This block closes the idler end of a low linear stage and holds the belt's idler. 400 a year, in paper dust. Datum: bench level under the middle of the face that meets the rail, x away from the rail.

The rail offers M4 threads at y ±16.4, z 3.6 and 2 mm dowels at y ±9, z 2.3, standing out 3 mm. The belt runs on edge, 9 mm wide, centred at z 11, with its outer faces at y ±11.5. The idler turns about a vertical axis at x 18.5, has 24 mm flanges and is put in from below. Its upper bearing, 13 mm across, lies between z 17 and 21; a 5 mm plate under the block carries the lower one and has M4 threads at x 10.5 and 26, y ±31. The belt pulls the idler with 80 N.

Two rubber bumpers, 9 x 3 x 3 mm, face the carriage at y ±22.5, z 15.9. A removable cover closes the far end with M3 screws at y -32.5, z 16 and y 32.5, z 4.5. Stay below 30 mm in height and 110 mm in width.

The idler comes from below and the belt from the far end, so the block is a shell open on both these sides. It is milled from 6061-T6 bar and anodised: 36.2 long, 73 wide and 24 mm high.

The 6 mm wall at the rail takes the screws and dowels, and a window lets both belt runs through. The main cavity is 52 mm wide and 17.5 mm high. Above it, a boss 21 mm wide is left for the upper bearing, with 4 mm of metal on either side of the seat. The seat is blind and ends at z 21.1, which gives the idler 0.1 mm of end play. A 10 mm relief behind it keeps the roof off the bearing's inner ring. Beside the boss, pockets thin the roof to 2.5 mm and save weight.

A 5 mm deep recess takes the bottom plate, whose screws come from above. Two posts remain beside it, and one of them holds the cover's lower thread. The bumpers sit in 2 mm pockets and stand out 1 mm.

The model, in CadQuery:

```python
"""Low idler block."""

import cadquery as cq

PITCH = {3: 0.5, 4: 0.7, 5: 0.8, 6: 1.0}
TAP_DRILL = {3: 2.5, 4: 3.3, 5: 4.2, 6: 5.0}
CLEAR = {3: 3.4, 4: 4.5, 6: 6.6}
DRILL_POINT = 0.3  # height of a drill's point over its diameter
LEAD_IN = 0.4
DOWEL_D = 2
DOWEL_OUT = 3
DOWELS = [(-9, 2.3), (9, 2.3)]
CHANNEL_W = 30.8
SHOULDER_Z = 8.6
LOW_TROUGH_W = 25.2
LOW_RAIL_SCREWS = [(-16.4, 3.6), (16.4, 3.6)]
LOW_BELT_W = 9
LOW_BELT_Z = 11
COVER_T = 2.5
WALL_T = 6
SEAM = 0.5
COVER_THREAD = 4.5
BUMPER_L, BUMPER_W, BUMPER_T, BUMPER_OUT, BUMPER_Y, BUMPER_Z = 9, 3, 3, 1, 22.5, 15.9
WINDOW_R = 2.5
LOW_W, LOW_H = 73, 24
LOW_IDLER_L = 38.7 - COVER_T
LOW_IDLER_X = 18.5
LOW_COVER_SCREWS = [(-32.5, 16), (32.5, 4.5)]
LOW_WINDOW_Z = 5.5
LOW_CAVITY_W, LOW_CAVITY_Z, LOW_CAVITY_R, LOW_ROOF_T = 52, 17.5, 4.5, 2.5
BOSS_W = 21
PLATE_T, PLATE_W, PLATE_R, POST_L = 5, 70, 3.5, 6.2  # bottom plates
POST_R = 2
PLATE_SCREW_Y = 31
IDLER_SCREWS_X = (10.5, 26)
PLATE_CBORE_D, PLATE_CBORE_DEPTH = 8, 3.5
SMALL_BEARING = (5, 13, 4)
FLANGE_T = 0.5
SMALL_SHOULDER = (7.2, 0.3)
TRACK_W = LOW_BELT_W + 1.4  # between the flanges: the HTD 5M belt runs free at its widest, 0.4 over
END_PLAY, SEAT_RELIEF = 0.1, (10, 0.6)


def drilled(d, depth):
    """A drilled hole with its point, from the origin along +z."""
    return (
        cq.Workplane("XZ")
        .polyline([(0, 0), (d / 2, 0), (d / 2, depth), (0, depth + DRILL_POINT * d)])
        .close()
        .revolve(360, (0, 0), (0, 1))
        .val()
    )


def drill_depth(size, thread):
    return thread + 1.6 * PITCH[size]


def mirrored(half):
    """A closed outline from its half at positive first coordinates."""
    return half + [(-u, v) for u, v in reversed(half)]


BLOCK_DOWEL_DEPTH = DOWEL_OUT + 1


def across(half):
    """A closed outline from its half at positive y."""
    return half + [(x, -y) for x, y in reversed(half)]


LOW_WINDOW = mirrored([(LOW_TROUGH_W / 2 + 1, LOW_WINDOW_Z), (CHANNEL_W / 2, SHOULDER_Z + 1), (CHANNEL_W / 2, LOW_CAVITY_Z)])


def plate_recess(length):
    """The recess for the bottom plate; two posts stay beside it, one of them for the cover's lower screw."""
    post_x = length - POST_L
    corners = across([(WALL_T, PLATE_W / 2), (post_x, PLATE_W / 2), (post_x, LOW_CAVITY_W / 2), (length, LOW_CAVITY_W / 2)])
    post_corners = cq.selectors.BoxSelector(
        (post_x - 1, -LOW_CAVITY_W / 2 - 1, -1), (post_x + 1, LOW_CAVITY_W / 2 + 1, PLATE_T + 1)
    )
    return (
        cq.Workplane("XY")
        .polyline(corners)
        .close()
        .extrude(PLATE_T)
        .edges("|Z")
        .edges(post_corners)
        .fillet(POST_R)
        .edges("|Z")
        .edges("<Y or >Y")
        .fillet(PLATE_R)
    )


def low_cavity(length, height, near=-LOW_CAVITY_W / 2, far=LOW_CAVITY_W / 2):
    return (
        cq.Workplane("XY", origin=(WALL_T, near, 0))
        .box(length - WALL_T, far - near, height, centered=False)
        .edges("|Z and <X")
        .fillet(LOW_CAVITY_R)
    )


def plate_screws(xs):
    return [(x, side * PLATE_SCREW_Y) for x in xs for side in (-1, 1)]


SMALL_BEARING_Z = TRACK_W / 2 + FLANGE_T + SMALL_SHOULDER[1]  # from the belt's middle to either bearing
UPPER_SEAT_Z = LOW_BELT_Z + SMALL_BEARING_Z + SMALL_BEARING[2] + END_PLAY
IDLER_POCKETS = [(-LOW_CAVITY_W / 2, -BOSS_W / 2), (BOSS_W / 2, LOW_CAVITY_W / 2)]

# The block, hollowed from below
block = (
    cq.Workplane("XY")
    .box(LOW_IDLER_L, LOW_W, LOW_H, centered=(False, True, False))
    .faces(">X")
    .edges()
    .chamfer(SEAM)
    .cut(plate_recess(LOW_IDLER_L))
    .cut(low_cavity(LOW_IDLER_L, LOW_CAVITY_Z))
)
window = cq.Workplane("YZ").polyline(LOW_WINDOW).close().extrude(WALL_T).edges("|X").fillet(WINDOW_R)
block = block.cut(window)

# Screw holes, dowel holes and bumper pockets in the face that meets the rail
rail_screws = cq.Workplane("YZ").pushPoints(LOW_RAIL_SCREWS).circle(CLEAR[4] / 2).extrude(WALL_T)
dowel_hole = drilled(DOWEL_D, BLOCK_DOWEL_DEPTH)
dowels = cq.Workplane("YZ").pushPoints(DOWELS).eachpoint(lambda loc: dowel_hole.moved(loc), True)
bumpers = (
    cq.Workplane("YZ")
    .pushPoints([(-BUMPER_Y, BUMPER_Z), (BUMPER_Y, BUMPER_Z)])
    .slot2D(BUMPER_L, BUMPER_W)
    .extrude(BUMPER_T - BUMPER_OUT)
)
block = block.cut(rail_screws).cut(dowels).cut(bumpers)

# Screws of the bottom plate
block = (
    block.copyWorkplane(cq.Workplane("XY", origin=(0, 0, LOW_H)))
    .pushPoints(plate_screws(IDLER_SCREWS_X))
    .cboreHole(CLEAR[4], PLATE_CBORE_D, PLATE_CBORE_DEPTH)
)

# Tapped holes for the cover
cover_screws = cq.Workplane("ZY", origin=(LOW_IDLER_L, 0, 0)).pushPoints([(z, y) for y, z in LOW_COVER_SCREWS])
tap_hole = drilled(TAP_DRILL[3], drill_depth(3, COVER_THREAD))
block = block.cut(cover_screws.eachpoint(lambda loc: tap_hole.moved(loc), True))
block = block.cut(cover_screws.circle(3 / 2).extrude(COVER_THREAD))

# Roof pockets
for near, far in IDLER_POCKETS:
    block = block.cut(low_cavity(LOW_IDLER_L, LOW_H - LOW_ROOF_T, near, far))

# Seat of the upper 695 bearing
seat_r, seat_depth = SMALL_BEARING[1] / 2, UPPER_SEAT_Z - LOW_CAVITY_Z
seat = (
    cq.Workplane("XZ", origin=(LOW_IDLER_X, 0, LOW_CAVITY_Z))
    .polyline(
        [
            (0, 0),
            (seat_r + LEAD_IN, 0),
            (seat_r, LEAD_IN),
            (seat_r, seat_depth),
            (SEAT_RELIEF[0] / 2, seat_depth),
            (SEAT_RELIEF[0] / 2, seat_depth + SEAT_RELIEF[1]),
            (0, seat_depth + SEAT_RELIEF[1]),
        ]
    )
    .close()
    .revolve(360, (0, 0), (0, 1))
)

result = block.cut(seat)
```
